Design the plate that rides up and down with a coater's head. Zero is the middle of its lower edge; positions are x, z in mm, with the lift at the top.

Behind it are four rail blocks at x = ±70, z = 60 and 106 (M3, 25 x 20 apart), the screw nut's bracket at 0, 89 (M4, 24 x 12 apart) and two air knife hangers at x = ±100 (M4 at z = 7 and 19). In front, two trim units stand at x = ±143.5 (M4 into this part, 23 apart, at z = 12 and 48). Between them a head plate, 236 wide, slides on this part: 1.5 down, 4.5 up. Five sprung 8 mm posts draw it on, at z = 67 (x = 0, ±30) and z = 8 (x = ±86). Their feet, 13 square and 2.5 high, lie against the head plate and must not turn.

The stroke is 35.4 down, ending adjustably on a fixed 10 mm pin at -46, 64. A sensor behind 45, 99 may see metal only in the top 5. Load: 136 N, plus 140 N if caught. The hood allows x = ±164. Expect solvent vapour there. Yearly need: 60.

This plate carries the head and is also the surface on which the head plate slides. It is milled from 6061-T6, 320 x 127 x 12 mm, and faced on both sides. It is then hard anodised and coated with PTFE, because the head plate and the posts' washers rub on it. Both layers insulate, and in solvent vapour the head must not hold a static charge. So the tapped holes and the seats of the rail blocks, the nut's bracket and the air knife hangers are masked and stay bare, which joins the head and the air knife to the earthed machine. All screw heads under the head plate are sunk below the surface.

Each post passes a slot 10 mm wide and 14 mm high, which gives an 8 mm post its 1.5 mm down and 4.5 mm up. In front of each slot is a recess 15 mm wide and 2.8 mm deep. The 13 mm square foot can't turn in it and stays 0.3 mm clear of its floor.

The fixed pin runs in a 12 mm slot. An M6 stop screw comes down from the top edge into that slot and sets the lowest position; at 12 mm thickness it has 3 mm of metal on either side. A 14 mm notch from z = 104 up takes the metal away from the sensor once the lift has dropped 5 mm.

CAD program (FreeCAD, mm):

```python
"""Lift carriage."""

import FreeCAD as App
import Part
from FreeCAD import Vector

BACK = Vector(0, 1, 0)
DOWN = Vector(0, 0, -1)
CUT_R = 3
HEAD_X = -112  # centre line of chuck and die
COLUMN_Y = 42
LIFT = (-35.4, 0)
LIFT_RAIL_ALONG, LIFT_RAIL_ACROSS = 20, 25  # mini rail 15
LIFT_RAIL_DX = 70
LIFT_BLOCK_Z = (541, 587)
LIFT_NUT_Z = 580
NUT_BRACKET = (38, 48, 20)
CARRIAGE_Y, CARRIAGE_Z, CARRIAGE = 14, 481, (320, 12, 127)
CARRIAGE_BACK = CARRIAGE_Y + CARRIAGE[1]
STOP_PIN_D, STOP_PIN_DX, STOP_PIN_Z, LIFT_SENSOR_DX, LIFT_SENSOR_Z = 10, -46, 545, 45, 580
STOP_SLOT_W, STOP_SLOT_R, LIFT_OVERRUN = 12, 3.5, 0.5
LIFT_STOP_M = 6
LIFT_STOP_OUT = 2
HOME_NOTCH_W, HOME_NOTCH_DZ = 14, 5  # the sensor sees metal in the top 5 of the lift only; a broken lead sends the die up
KEEPER_DX, KEEPER_Z = (-30, 0, 30), 548
LOW_KEEPER_DX, LOW_KEEPER_Z = 86, 489  # two more behind the die bar
KEEPER_D = 8
KEEPER_RECESS = (15, 2.8)
KEEPER_SLOT_W, HEAD_FLOAT = 10, (1.5, 4.5)  # down and up: the trims' whole range, and the thickest sheet on top of it
TRIM_DX = 143.5
HANGER_DX = 100
MILLED_R = {6: 3.2, 8: 4.2, 12: 6.5, 16: 8.5, 20: 10.5}  # the inside corner that suits each end mill
CLEARANCE = {2.5: 2.9, 3: 3.4, 4: 4.5, 5: 5.5, 6: 6.6, 8: 9}
COUNTERBORE = {2.5: 5, 3: 6.5, 4: 8, 5: 9.5, 6: 11, 8: 15}


def grid(xs, ys, zs):
    xs, ys, zs = (v if isinstance(v, (list, tuple)) else [v] for v in (xs, ys, zs))
    return [Vector(x, y, z) for x in xs for y in ys for z in zs]


def pair(middle, offset):
    return [middle - offset, middle + offset]


# bolts: thread, grip and seats
LIFT_BLOCKS = grid(pair(HEAD_X, LIFT_RAIL_DX), COLUMN_Y, LIFT_BLOCK_Z)
CARRIAGE_BOLTS = (3, 8.5, [p for b in LIFT_BLOCKS for p in grid(pair(b.x, LIFT_RAIL_ACROSS / 2), CARRIAGE_BACK - 8.5, pair(b.z, LIFT_RAIL_ALONG / 2))])
NUT_BRACKET_BOLTS = (4, 7, grid(pair(HEAD_X, 12), CARRIAGE_BACK - 7, pair(LIFT_NUT_Z - NUT_BRACKET[2] / 2, 6)))
TRIM_X = pair(HEAD_X, TRIM_DX)
TRIM_BOLTS = (4, 23, [p for x in TRIM_X for p in grid(pair(x, 11.5), CARRIAGE_Y - 23, (493, 529))])
KEEPER_FEET = grid([HEAD_X + x for x in KEEPER_DX], CARRIAGE_Y, KEEPER_Z) + grid(pair(HEAD_X, LOW_KEEPER_DX), CARRIAGE_Y, LOW_KEEPER_Z)
HANGER_BOLTS = (4, 7, grid(pair(HEAD_X, HANGER_DX), CARRIAGE_BACK - 7, (CARRIAGE_Z + 7, CARRIAGE_Z + 19)))
CARRIAGE_AT = Vector(HEAD_X, CARRIAGE_Y, CARRIAGE_Z)


def local(points, origin):
    return [p - origin for p in points]


def drill(points, way, d, depth):
    return [Part.makeCylinder(d / 2, depth, p, way) for p in points]


def tap_for(bolts, origin, depth):
    m, grip, seats = bolts
    return drill([p + BACK * grip for p in local(seats, origin)], BACK, m, depth)


def clear_for(bolts, origin, thickness):
    m, grip, seats = bolts
    seats = local(seats, origin)
    counterbore = thickness - grip
    heads = [p - BACK * counterbore for p in seats]
    return drill(seats, BACK, CLEARANCE[m], grip) + drill(heads, BACK, COUNTERBORE[m], counterbore)


def oblong(xs, zs, r, depth):
    """A block from y = 0 to depth, with its four corners rounded."""
    (x0, x1), (z0, z1) = xs, zs
    box = Part.makeBox(x1 - x0, depth, z1 - z0, Vector(x0, 0, z0))
    return box.makeFillet(r, [e for e in box.Edges if e.BoundBox.YLength > depth / 2])


wide, thick, high = CARRIAGE
under, over = pair(STOP_PIN_Z - CARRIAGE_Z, STOP_PIN_D / 2)
down, up = (KEEPER_D / 2 + z for z in HEAD_FLOAT)

plate = oblong(pair(0, wide / 2), (0, high), CUT_R, thick)
cuts = [oblong(pair(STOP_PIN_DX, STOP_SLOT_W / 2), (under - LIFT_OVERRUN, over - LIFT[0] + LIFT_STOP_OUT), STOP_SLOT_R, thick)]
cuts += drill([Vector(STOP_PIN_DX, thick / 2, high)], DOWN, LIFT_STOP_M, high - over)  # tapped for the stop screw
cuts.append(oblong(pair(LIFT_SENSOR_DX, HOME_NOTCH_W / 2), (LIFT_SENSOR_Z + HOME_NOTCH_DZ - CARRIAGE_Z, 2 * high), MILLED_R[8], thick))
for x, _, z in local(KEEPER_FEET, CARRIAGE_AT):
    cuts.append(oblong(pair(x, KEEPER_SLOT_W / 2), (z - down, z + up), MILLED_R[8], thick))
    low, top = z - KEEPER_RECESS[0] / 2 - HEAD_FLOAT[0], z + KEEPER_RECESS[0] / 2 + HEAD_FLOAT[1]
    cuts.append(oblong(pair(x, KEEPER_RECESS[0] / 2), (low if low > 0 else -high, top), MILLED_R[6], KEEPER_RECESS[1]))
for bolts in (CARRIAGE_BOLTS, NUT_BRACKET_BOLTS, HANGER_BOLTS):
    cuts += clear_for(bolts, CARRIAGE_AT, thick)
cuts += tap_for(TRIM_BOLTS, CARRIAGE_AT, thick)

for tool in cuts:
    plate = plate.cut(tool)

result = plate.removeSplitter()
Part.show(result)
```
